This arm carries a reagent pump's spout and locks it on. x runs outward from the pump's axis, z up from the bottle's rim.

- **Casing:** face at x = 34.5, 28.6 mm wide, z = 8.5 to 46. Two rails, 20.6 mm across, carry lugs 23.4 mm across, with rear faces at x = 36.9 and z = 11.2 to 15.7, 25.2 to 29.7, 39.2 to 43.7.
- **Coupling:** axis at z = 28, neck 10.4 mm, grooves at x = 54.1 to 57.4 and 59.4 to 62.1. The arm is lowered onto it. Lifted 5 mm, the arm must click, then pull off with the coupling at 40 N.
- **Tube:** 6 mm, along z = 28, bent down at 16 mm radius to x = 164.5. It is pushed in from the front, after the arm. Leave it bare below z = 7 for a cap, pulled off with 10 N.
- **Cap holder:** enters from below, 22.4 mm wide, x = 62 to 83.

Splashes, 121 °C. 8,000 a year.

Only splashes reach the arm, so it is PP. It is a hollow beam open below, with 1.8 mm walls, which moulds easily and lets coupling and cap holder enter. It tapers from 37.5 mm high at the root to about 10 mm at the bend, as the bending load falls.

Two lips slide behind the casing's lugs. They thicken upward from 1.9 to 2.2 mm, so the play shrinks as the arm comes down, to 0.2 mm at the top lugs. Gaps in them let the lugs pass once the arm is lifted 5 mm. Uncapping puts 10 × 130 / 33 = 39 N on the top pair of lugs.

A yoke in the outer groove pushes and pulls the coupling. A fork in the inner one has two eyes, 5 mm apart in height, with a waist of 9.3 mm between them. The 10.4 mm neck springs the prongs apart there, which gives the click.

At the bend the tube comes out through a window into a groove on the outside of the nose, so it can be pushed in from the front. The nose ends about 13 mm above the rim and leaves the tip bare.

The part in CadQuery (millimetres):

```python
"""Arm."""

import math
import cadquery as cq

PORT_Z = 28
MOUNT_X = 34.5
ARM_LOW = 8.5
ARM_TOP = 46
RAIL_NECK = 10.3
RAIL_X = 36.9
LUGS, LUG_H, ARM_LIFT = (11.2, 25.2, 39.2), 4.5, 5  # lifted clear of the lugs, the arm pulls off with coupling, tube and cap
LUG_FACE = [(RAIL_X - 0.4, LUGS[0]), (RAIL_X - 0.1, ARM_TOP - 1.2)]  # of the arm's lips
HOOK_BARB = 0.6
REACH = 164.5
BEND_R = 16
TUBE_D = 6
BEND_X, BEND_Z = REACH - BEND_R, PORT_Z - BEND_R
ARM_X, ARM_WALL, NOTCH_X, NOSE_LOW, NOSE_SWEEP = MOUNT_X + 0.1, 1.8, 75, 23.2, 86
ARM_ROWS = [(ARM_X, 13.9, ARM_TOP, 1, 2.5), (58, 13.5, 44, 1, 2.5), (82, 11.9, 41, 1.2, 2.5), (115, 8.3, 37, 2.5, 3),
            (BEND_X, 4.9, 33, 4.5, 3.8)]  # x, half width, top, lean, corner radius
ARM_EDGE = [(ARM_X, ARM_LOW), (NOTCH_X, ARM_LOW), (86.5, 26), (BEND_X, NOSE_LOW)]
ARM_SHUT_OFF = [(BEND_X, PORT_Z - 3.5), (BEND_X, PORT_Z + 7), (BEND_X - 6, PORT_Z + 7)]  # the hollow ends on a slant of 30 degrees
FORK_X = 54.5
YOKE_X = 59.5
FORK_T = 2.5
FORK_SLIT = 7
NECK_D = 10.4


def outline(workplane, *points):
    """A closed outline on a plane; a third number rounds that corner."""
    corners = [workplane.plane.toWorldCoords(p[:2]) for p in points]
    wire = cq.Wire.makePolygon(corners, close=True)
    for p, corner in zip(points, corners):
        if len(p) == 3:
            vertex = min(wire.Vertices(), key=lambda v: (v.Center() - corner).Length)
            wire = wire.fillet2D(p[2], [vertex])
    return workplane.newObject([wire]).toPending()


def both_sides(points):
    return [*points, *[(-u, *rest) for u, *rest in reversed(points)]]


def across(x):
    return cq.Workplane("YZ", origin=(x, 0, 0))


def arm_section(row, wall=0, low=5):
    x, half, top, lean, corner = row
    spread = (top - wall - low) * math.tan(math.radians(lean))
    return outline(across(x), *both_sides([(half - wall + spread, low), (half - wall, top - wall, corner - wall)]))


def arm_body(wall=0):
    sections = [arm_section(row, wall, 5 - wall).val() for row in ARM_ROWS]
    return cq.Workplane(obj=cq.Solid.makeLoft(sections))


def arm_hollow(wall):
    return arm_body(wall).cut(outline(cq.Workplane("XZ"), *ARM_SHUT_OFF).extrude(TUBE_D, both=True))


def nose_groove(x, low):
    return outline(across(x), *both_sides([(TUBE_D / 2 + 0.02, low, 2.2), (TUBE_D / 2 + 0.6, PORT_Z + 7)]))


def fork_eyes():
    """The coupling lies in the upper eye when the arm is locked, and in the lower when it is lifted."""
    r, x = NECK_D / 2 + 0.05, FORK_X - 0.5
    upper = outline(across(x), *both_sides([(r, PORT_Z - NECK_D / 2, 5), (r, PORT_Z + FORK_SLIT, 1.5)])).extrude(FORK_T + 1)
    # the lower eye has a mouth that opens down and a slit behind it
    mouth = NECK_D / 2 - HOOK_BARB
    plane = cq.Workplane("YZ", origin=(x, 0, PORT_Z - ARM_LIFT))
    lower = plane.circle(r).extrude(FORK_T + 1)
    opening = (
        cq.Workplane("YZ", origin=(x, 0, PORT_Z - ARM_LIFT))
        .polyline(both_sides([(1.8, ARM_LIFT), (2, 0), (mouth, 0), (mouth, -2.6), (mouth + 1, -5), (mouth + 1, -7)]))
        .close()
        .extrude(FORK_T + 1)
    )
    return upper.union(lower).union(opening)


# behind the casing's lugs
gap = LUGS[1] - LUGS[0] - LUG_H
lips = (
    cq.Workplane("XZ")
    .workplane(offset=RAIL_NECK + 0.2)
    .polyline([(ARM_X, LUGS[0]), *LUG_FACE, (ARM_X, LUG_FACE[1][1])])
    .close()
    .extrude(2.4)
    .cut(
        cq.Workplane("XZ")
        .pushPoints([(ARM_X, z + LUG_H + gap / 2) for z in LUGS[:-1]])
        .rect(10, gap)
        .extrude(20, both=True)
    )
)

arm = arm_body().cut(arm_hollow(ARM_WALL)).union(lips).union(lips.mirror("XZ"))
arm = arm.cut(outline(cq.Workplane("XZ"), *ARM_EDGE, (BEND_X, 0), (ARM_X, 0)).extrude(20, both=True))

# the yoke pushes and pulls the coupling, the fork clicks on it
flare = 2 * 24.8 * math.tan(math.radians(0.5))
for x, width in ((YOKE_X, 24.8), (FORK_X, NECK_D + 3.8)):
    plate = (
        cq.Workplane("XY", origin=(x + FORK_T / 2, 0, PORT_Z - ARM_LIFT - 5))
        .rect(FORK_T - 0.4, width)
        .workplane(offset=24.8)
        .rect(FORK_T - 0.4 + flare, width + flare)
        .loft(ruled=True)
    )
    arm = arm.union(plate)
slot = both_sides([(NECK_D / 2 + 0.4, PORT_Z - ARM_LIFT - 6), (NECK_D / 2 + 0.15, PORT_Z + NECK_D / 2 + 0.05, 5)])
arm = arm.cut(outline(across(YOKE_X - 1), *slot).extrude(FORK_T + 2))
arm = arm.cut(fork_eyes())

# the nose bends down with the tube in its groove
bend = ((0, BEND_Z), (1, BEND_Z))
arm = arm.union(arm_section(ARM_ROWS[-1], low=NOSE_LOW).revolve(NOSE_SWEEP, *bend))
arm = arm.cut(nose_groove(BEND_X, PORT_Z - TUBE_D / 2 - 0.05).revolve(90, *bend))
arm = arm.cut(nose_groove(BEND_X, PORT_Z - TUBE_D / 2 - 0.05).extrude(-4))

result = arm
```
